A wall lamp's first arm swings on an upright pin held by this bracket. Take the pivot axis at mid-height as datum. A flat wall plate lies 20.5 mm behind it, with two M4 screws at ±12.5 mm across that reach 6 mm in. Between the bracket's ears sits a drum of 30 mm diameter with its washer and spring, 11.0 mm high as fitted. The pin is 10.97 mm where it passes the lower ear and 11.05 where it is pressed into the upper. Three 1.85 mm leads leave the plate 4.5 mm below mid-height and must reach the pin under the drum; the washer has a tongue 7.4 mm wide to be keyed over them. The arm, 7.94 mm wide, must stop at 90 degrees each way. The pivot carries 11.3 N m of overhang. Yearly need: 2,000, for dry rooms.

Two ears and two cheeks on a solid back make a shape that suits investment casting, here in brass CC754S. Both 11 mm bores are reamed in line afterwards.

The ears stand 11 mm apart and are 2.7 mm thick. The lower one has a 0.6 mm pad, because a channel 7.8 wide and 2.3 deep is milled into it from the back; 1.0 mm of floor remains. The overhang puts about 11.3 N m / 14 mm = 810 N on each ear. That is 27 MPa on the upper bore and 44 MPa on what the channel leaves of the lower one, against a yield of 80 or more.

The cheeks between the ears clear the drum by 0.4 mm. Their front edges lie half an arm's width behind the axis, so the arm meets them at exactly 90 degrees. The M4 threads are 7.1 deep and stop short of the drum's space.

CAD program (CadQuery, mm):

```python
"""Clevis."""

import cadquery as cq

M4 = 4
M4_CORE = 3.3
FIX_X = 12.5
FIX_TAP = 7.1
FIX_DRILL = 8.2
ARM_W = 7.938
BEAD_R = 1.3
COVE_R = 0.6
EAR_R, EAR_T, CLEVIS_GAP, CHEEK_W, DRUM_R = 18.5, 2.7, 11, 33, 15
PIVOT_OUT = 20.5
DRUM_PLAY = 0.4
PAD_R = 14
PAD_T = 0.6
BORE_D = 11
CHANNEL_W, CHANNEL_H, CHANNEL_DEPTH, CHANNEL_END = 7.8, 5.556, 2.3, 3.5
CLEVIS_TOP = CLEVIS_GAP / 2 + EAR_T
CLEVIS_LOW = -CLEVIS_TOP - PAD_T
CHANNEL_Z = CHANNEL_H / 2 - CHANNEL_DEPTH - CLEVIS_GAP / 2


def round_ended_plate(z, radius, length, thickness):
    return (
        cq.Workplane("XY", origin=(0, 0, z))
        .moveTo(-radius, 0)
        .lineTo(-radius, length)
        .lineTo(radius, length)
        .lineTo(radius, 0)
        .threePointArc((0, -radius), (-radius, 0))
        .close()
        .extrude(thickness)
    )


def clevis_casting(stock=0):
    ears = (
        round_ended_plate(CLEVIS_GAP / 2, EAR_R, PIVOT_OUT + stock, EAR_T)
        .edges("not(|Z or >Y)")
        .fillet(BEAD_R)
        .mirror("XY", union=True)
    )
    pad = round_ended_plate(CLEVIS_LOW, PAD_R, PIVOT_OUT + stock, PAD_T)
    # the cheeks stop the arm
    drum = cq.Workplane("XY").circle(DRUM_R + DRUM_PLAY).extrude(CLEVIS_GAP, both=True)
    cheeks = (
        cq.Workplane("XY", origin=(0, ARM_W / 2, 0))
        .rect(CHEEK_W, PIVOT_OUT + stock - ARM_W / 2, centered=(True, False))
        .extrude(CLEVIS_GAP / 2, both=True)
        .cut(drum)
    )
    return (
        ears.union(pad)
        .union(cheeks)
        .edges("%CIRCLE")
        .filter(lambda e: abs(e.radius() - DRUM_R - DRUM_PLAY) < 0.01)
        .fillet(COVE_R)
    )


front = cq.Workplane("XZ", origin=(0, PIVOT_OUT, 0))
fixings = [(-FIX_X, 0), (FIX_X, 0)]

result = (
    clevis_casting()
    .faces(">Z")
    .workplane(origin=(0, 0, 0))
    .hole(BORE_D)
    .copyWorkplane(front)
    .center(0, CHANNEL_Z)
    .slot2D(CHANNEL_W, CHANNEL_H)
    .cutBlind(PIVOT_OUT - CHANNEL_END)
    .copyWorkplane(front)
    .pushPoints(fixings)
    .circle(M4 / 2)
    .cutBlind(FIX_TAP)
    .copyWorkplane(front)
    .pushPoints(fixings)
    .circle(M4_CORE / 2)
    .cutBlind(FIX_DRILL)
)
```
